One part must hold both drives of a hovering toy and support its rotor shafts. Datum: where the Ø1.5 shafts' axes cross. They lean 25° left and right; stations run up each axis.

- Wheels, Ø15.1 with hubs: 25.1–28.6
- Bushes, Ø2.5: 29.15–31.35 and 34.3–36.5, with Ø3.3 × 0.4 flanges beyond their outer ends
- Rotor heads start: 55.5 left, 88.5 right
- Motors, Ø6 × 15: parallel, 8.4 in front, front faces at 23.5; their shafts, with Ø2.9 pinions, end at 28

Ø2.6 case posts clamp a 1.6 mm thickness at (x, y back, z up) (−23.4, −9.6, 22.7), (21.4, −9.6, 22.7), (−8.8, 0, 38.6) and (6.8, 0, 38.6). Case slots leave 5.5 mm inboard of the left axis and 5.3 of the right, and 1.9 and 1.6 behind.

Each rotor gives up to 0.18 N lift, 0.05 N sideways and, when blocked, 6 mN m; it runs at 5,200 rpm. Expect crashes and damp air. Our tools have no slides; 200,000 yearly.

Gear centres and shaft line depend on this part, so it is one injection moulding. Nylon lets the thin masts flex in a crash.

Two flat lattices, one in the motors' plane and one in the shafts', are joined by a 0.7 mm deck over each wheel. Each motor is pressed into a 7.2 mm sleeve of 5.93 mm bore, and a snap hook catches behind it.

A strut runs up each mast, 4.4 mm inboard of the shaft. The left one is 1.8 mm wide and tapers from 3.6 to 2.4 mm deep. The longer right one is 1.5 mm wide and tapers from 3 to 1.6 mm. One rung on the left and two on the right steady the shaft below a 2.6 mm top bearing. That bearing ends 0.45 mm below the left head and 0.7 mm below the right, since nylon grows in damp air.

The bores along shafts and motors open to front and back in alternate bands, so no slide is needed. The lead-in of each motor sleeve is 6.4 mm wide and would catch behind a 6.0 mm opening, an undercut of 0.2 mm a side. So the lowest 0.5 mm of that opening is 6.5 mm wide.

The part in CadQuery (millimetres):

```python
"""Mast frame. Two flat lattices, one with the motors and one with the shafts, joined by a deck over each wheel.

The brief's datum, where the shafts' axes cross, is APEX here: (1, 6.5, 27) from the origin. x runs right, y back and z up.
"""

import cadquery as cq
from math import atan2, degrees, dist, radians, tan

FRONT, BACK = -1, 1  # the case's halves part on y = 0
LEFT, RIGHT = -1, 1  # as seen from the front
SIDES = (LEFT, RIGHT)
HELMET_R = 23
EAR_Z = 49.7
MAST_X, MAST_Y = 1, 6.5
APEX, LEAN = (MAST_X, MAST_Y, 27), 25
ROTOR_AT = {LEFT: 59, RIGHT: 92}
RUNGS_AT = {LEFT: (48,), RIGHT: (57, 70)}
STRUT_OFFSET, FRAME_T = 4.4, 1.6
STRUT_W, STRUT_ROOT_T, STRUT_TOP_T, STRUT_ROOT_AT = {LEFT: 1.8, RIGHT: 1.5}, {LEFT: 3.6, RIGHT: 3}, {LEFT: 2.4, RIGHT: 1.6}, 43
SADDLE_D, RUNG_T, RUNG_R, TOP_BEARING_L = 1.7, 0.9, 1.9, 2.6
LIFT_PLAY, DROP_PLAY = 0.15, {LEFT: 0.45, RIGHT: 0.7}  # of the shaft, up to the lower bush and down to the top bearing; the nylon struts grow in damp air
MOTOR_PRESS = 0.07
BOND_GAP = 0.03
MOTOR_D = 6
MOTOR_L = 15
MOTOR_AT, SLEEVE_L, SLEEVE_WALL = 23.5, 7.2, 0.7
HOOK_T, HOOK_GAP, HOOK_BARB = 0.7, 0.3, 0.5  # the snap hook behind each motor
MODULE = 0.3
PINION_TEETH = 7
WHEEL_TEETH = 49
GEAR_CENTRES = MODULE * (PINION_TEETH + WHEEL_TEETH) / 2
MOTOR_Y = MAST_Y - GEAR_CENTRES
WHEEL_AT = 25.1
WHEEL_HUB_L = 3.5
BUSH_D = 2.5
BUSH_L = 2.2
BUSH_FLANGE_T = 0.4
LOWER_BUSH_AT = WHEEL_AT + WHEEL_HUB_L + LIFT_PLAY + BUSH_FLANGE_T
UPPER_BUSH_AT = 36.5
BAR_WIDTH = 1.2  # the frame's cross bars
DECK_T, DECK_TILT = 0.7, 3  # the plate over each wheel, from the shaft's bush to the motor; its tilt is its draft
DECK_AT = LOWER_BUSH_AT + DECK_T + 0.1
EAR_Y, CRANK = -3.1, (4, 7)  # the frame's ears lie ahead of the motors; deck and stay are cranked to them between these distances outboard
PEG_Z = -0.9
HEAD_DROP = 2.6
POST_D = 2.6
POST_PLAY = 0.2
EAR_SCREW_X, CROWN_SCREW_X, CROWN_SCREW_Z = 22.4, 7.8, 65.6
EAR_SCREWS = [(side * EAR_SCREW_X, EAR_Z) for side in SIDES]
CROWN_SCREWS = [(side * CROWN_SCREW_X, CROWN_SCREW_Z) for side in SIDES]


def shift(x, y, z):
    return cq.Location((x, y, z))


def tilt(angle):
    """A turn about x."""
    return cq.Location((0, 0, 0), (1, 0, 0), angle)


def mast(side):
    """z runs up the shaft, x points outboard."""
    return (cq.Location(APEX) * cq.Location((0, 0, 0), (0, 1, 0), side * LEAN)
            * cq.Location((0, 0, 0), (0, 0, 1), 0 if side == RIGHT else 180))


def sketch_at(place):
    return cq.Workplane(cq.Plane(place))


def top_bearing_at(side):
    return ROTOR_AT[side] + PEG_Z - HEAD_DROP - DROP_PLAY[side] - TOP_BEARING_L


def frame_bores():
    """side, offset to the back, diameter, from, to, and the way that each band of the bore opens. Bands open to front and back in turn, so the mould needs no slide."""
    bores = []
    for side in SIDES:
        bores += [
            (side, -GEAR_CENTRES, MOTOR_D - MOTOR_PRESS, MOTOR_AT - SLEEVE_L, MOTOR_AT, (BACK, FRONT, BACK)),
            (side, 0, BUSH_D + BOND_GAP, LOWER_BUSH_AT, LOWER_BUSH_AT + BUSH_L, (BACK, FRONT)),
            (side, 0, BUSH_D + BOND_GAP, UPPER_BUSH_AT - BUSH_L, UPPER_BUSH_AT, (BACK, FRONT)),
            (side, 0, SADDLE_D, top_bearing_at(side), top_bearing_at(side) + TOP_BEARING_L, (BACK, FRONT)),
        ]
        bores += [(side, 0, SADDLE_D + 0.1, at - RUNG_T / 2, at + RUNG_T / 2, (way,)) for at, way in zip(RUNGS_AT[side], (BACK, FRONT))]
    return bores


def opening(place, width, height, length):
    """A box that widens by 2 degrees on each side, with sharp corners."""
    growth = 2 * length * tan(radians(2))
    return (sketch_at(place).rect(width, height)
            .workplane(offset=length).rect(width + growth, height + growth)
            .loft())


def frame_windows():
    """The opening of each band, as a box from the bore's axis outward."""
    windows = []
    for side, across, diameter, low, high, ways in frame_bores():
        band = (high - low) / len(ways)
        for k, way in enumerate(ways):
            start, end = low + k * band - 0.05 * (k > 0), low + (k + 1) * band + 0.05 * (k < len(ways) - 1)
            place = mast(side) * shift(0, side * across, (start + end) / 2) * tilt(-90 * side * way)
            windows.append(opening(place, diameter, end - start, diameter / 2 + SLEEVE_WALL + 0.5))
    return windows


def flat(side, out, up):
    """A point of a mast, seen from the front."""
    x, _, z = (mast(side) * shift(out, 0, up)).toTuple()[0]
    return (x, z)


def deck_place(side):
    """On the deck's upper face, at the shaft."""
    return mast(side) * shift(0, 0, DECK_AT) * tilt(side * DECK_TILT)


def bar(y, start, end, width, reach=FRAME_T / 2):
    """A flat bar with round ends, from a point to a point, that reaches as far to the front of y as to the back."""
    (x0, z0), (x1, z1) = start, end
    return (cq.Workplane("XZ", origin=(0, y, 0))
            .center((x0 + x1) / 2, (z0 + z1) / 2)
            .slot2D(dist(start, end) + width, width, degrees(atan2(z1 - z0, x1 - x0)))
            .extrude(reach, both=True))


def crank(back=0):
    """The line from a motor out past its ear, as (outboard, behind the shaft)."""
    motor, ear = back - GEAR_CENTRES, back + EAR_Y - MAST_Y
    return [(0, motor), (CRANK[0], motor), (CRANK[1], ear), (2 * HELMET_R, ear)]


can, tie, rear = MOTOR_D / 2, MOTOR_AT - SLEEVE_L + 1, MOTOR_AT - MOTOR_L - 0.15
deck = DECK_AT - GEAR_CENTRES * tan(radians(DECK_TILT)) - DECK_T / 2
upper_bridge, ring = UPPER_BUSH_AT - BUSH_L / 2, (POST_D + POST_PLAY) / 2 + SLEEVE_WALL
arm, barb = can + HOOK_GAP, can - HOOK_BARB
hook = [(arm, tie), (arm, rear), (barb, rear), (barb, rear - 0.3), (arm, rear - 1.7), (arm + HOOK_T, rear - 1.7), (arm + HOOK_T, tie - 1.5), (can + SLEEVE_WALL, tie)]

frame = bar(MOTOR_Y, flat(LEFT, -can - SLEEVE_WALL, tie), flat(RIGHT, -can - SLEEVE_WALL, tie), 1)
for side in SIDES:
    # two posts carry the sleeve, and stop the motor
    posts = [[(way * out, up) for out, up in ((can + SLEEVE_WALL, MOTOR_AT - 1), (can + SLEEVE_WALL, deck), (barb - 0.1, deck), (barb - 0.1, MOTOR_AT - 1))]
             for way in (-1, 1)]
    for outline in posts + [hook]:
        frame = frame.union(
            cq.Workplane("XZ", origin=(0, MOTOR_Y, 0))
            .polyline([flat(side, *corner) for corner in outline]).close()
            .extrude(FRAME_T / 2, both=True)
        )

for side, screw in zip(SIDES, EAR_SCREWS):
    # the ear and its stay
    band = crank(-FRAME_T / 2) + crank(FRAME_T / 2)[::-1]
    cranked = sketch_at(mast(side)).polyline([(out, side * across) for out, across in band]).close().extrude(UPPER_BUSH_AT)
    ear_ring = cq.Workplane("XZ", origin=(0, MOTOR_Y, 0)).center(*screw).circle(ring).extrude(2 * FRAME_T, both=True)
    stay = bar(MOTOR_Y, flat(side, can + SLEEVE_WALL, MOTOR_AT - 2), screw, 0.9, 2 * FRAME_T)
    frame = frame.union(stay.union(ear_ring).intersect(cranked))

crown = bar(MAST_Y, *CROWN_SCREWS, BAR_WIDTH)
for side, screw in zip(SIDES, CROWN_SCREWS):
    crown = (
        crown
        .union(bar(MAST_Y, flat(side, -STRUT_OFFSET, upper_bridge), flat(side, -BUSH_D / 2, upper_bridge), BAR_WIDTH))
        .union(bar(MAST_Y, flat(side, -STRUT_OFFSET - 0.6, UPPER_BUSH_AT + 1.7), screw, 2 * BAR_WIDTH))
        .union(cq.Workplane("XZ", origin=(0, MAST_Y, 0)).center(*screw).circle(ring).extrude(FRAME_T / 2, both=True))
    )
frame = frame.union(crown)

for side in SIDES:
    # the deck; its front edge runs from the ear to the middle, and keeps the pinion in mesh, and leads that pass in front away from the wheels
    ridge = -deck * tan(radians(LEAN)) - 1
    ear = cq.Plane(mast(side)).toLocalCoords(cq.Vector(side * EAR_SCREW_X, 0, EAR_Z)).x - ring + 0.4
    front, back, strut = -GEAR_CENTRES - FRAME_T / 2, -GEAR_CENTRES + FRAME_T / 2, -STRUT_OFFSET - STRUT_W[side] / 2 + 0.1
    ear_front, ear_back = EAR_Y - MAST_Y - FRAME_T / 2, EAR_Y - MAST_Y + FRAME_T / 2
    edge = [(ridge, front), (CRANK[0], front), (CRANK[1], ear_front), (ear, ear_front), (ear, ear_back), (CRANK[1], ear_back),
            (can + 1, back + 1), (BUSH_D / 2 + 0.5, 0), (strut, 0), (strut - 0.5, back + 1.5), (ridge, back + 0.5)]
    own_half = cq.Workplane("YZ", origin=(MAST_X, 0, EAR_Z)).rect(100, 100).extrude(side * 100)
    frame = frame.union(
        sketch_at(deck_place(side))
        .polyline([(out, side * across) for out, across in edge]).close()
        .extrude(-DECK_T)
        .intersect(own_half)
    )
    # a web from the deck up to the strut steadies the motor
    sections = [
        sketch_at(deck_place(side) * shift(-STRUT_OFFSET + 0.2, side * across, -0.2) * tilt(90))
        .rect(width, height, centered=(True, False)).val()
        for across, width, height in ((0, 0.9, UPPER_BUSH_AT - LOWER_BUSH_AT - 2), (front + 0.3, 0.7, 1))
    ]
    frame = frame.union(cq.Workplane(obj=cq.Solid.makeLoft(sections)))
    # the strut
    top = top_bearing_at(side) + TOP_BEARING_L - 0.1
    edge = [(FRAME_T / 2, LOWER_BUSH_AT + 0.2), (STRUT_ROOT_T[side] / 2, upper_bridge), (STRUT_ROOT_T[side] / 2, STRUT_ROOT_AT), (STRUT_TOP_T[side] / 2, top)]
    frame = frame.union(
        sketch_at(mast(side) * cq.Location(cq.Plane.named("YZ", (-STRUT_OFFSET, 0, 0))))
        .polyline(edge + [(-across, up) for across, up in edge[::-1]]).close()
        .extrude(STRUT_W[side] / 2, both=True)
    )

for side, across, diameter, low, high, ways in frame_bores():
    outer, length, slope = diameter / 2 + SLEEVE_WALL, high - low, 0.2 * bool(across)  # the motor sleeves' ends need draft
    if low > UPPER_BUSH_AT:  # rungs
        outer = RUNG_R
        frame = frame.union(
            sketch_at(mast(side) * shift(-STRUT_OFFSET / 2, 0, (low + high) / 2))
            .box(STRUT_OFFSET, FRAME_T - 0.2, RUNG_T - 0.1 + 0.9 * (len(ways) - 1))
        )
    frame = frame.union(
        sketch_at(mast(side) * shift(0, side * across, low) * tilt(90))
        .polyline([(diameter / 2 - 0.2, 0), (outer, slope), (outer, length - slope), (diameter / 2 - 0.2, length - slope / 4)]).close()
        .revolve(360, (0, 0, 0), (0, 1, 0))
    )

for side, across, diameter, low, high, ways in frame_bores():
    frame = frame.cut(
        sketch_at(mast(side) * shift(0, side * across, low - 0.5))
        .circle(diameter / 2).extrude(high - low + 0.5)
    )
for window in frame_windows():
    frame = frame.cut(window)

for side in SIDES:
    lead_in = cq.Solid.makeCone(can + 0.3, can - 0.1, 0.5).moved(mast(side) * shift(0, -side * GEAR_CENTRES, MOTOR_AT - SLEEVE_L))
    frame = frame.cut(cq.Workplane(obj=lead_in))
    # the sleeve's opening is wider there, so that the lead-in leaves the mould to the back
    place = mast(side) * shift(0, -side * (GEAR_CENTRES + 0.1), MOTOR_AT - SLEEVE_L + 0.25) * tilt(-90 * side)
    frame = frame.cut(opening(place, 2 * can + 0.5, 0.5, can + SLEEVE_WALL + 0.5))

frame = frame.cut(
    cq.Workplane("XZ")
    .pushPoints(EAR_SCREWS + CROWN_SCREWS)
    .circle((POST_D + POST_PLAY) / 2)
    .extrude(50, both=True)
)

result = frame
```
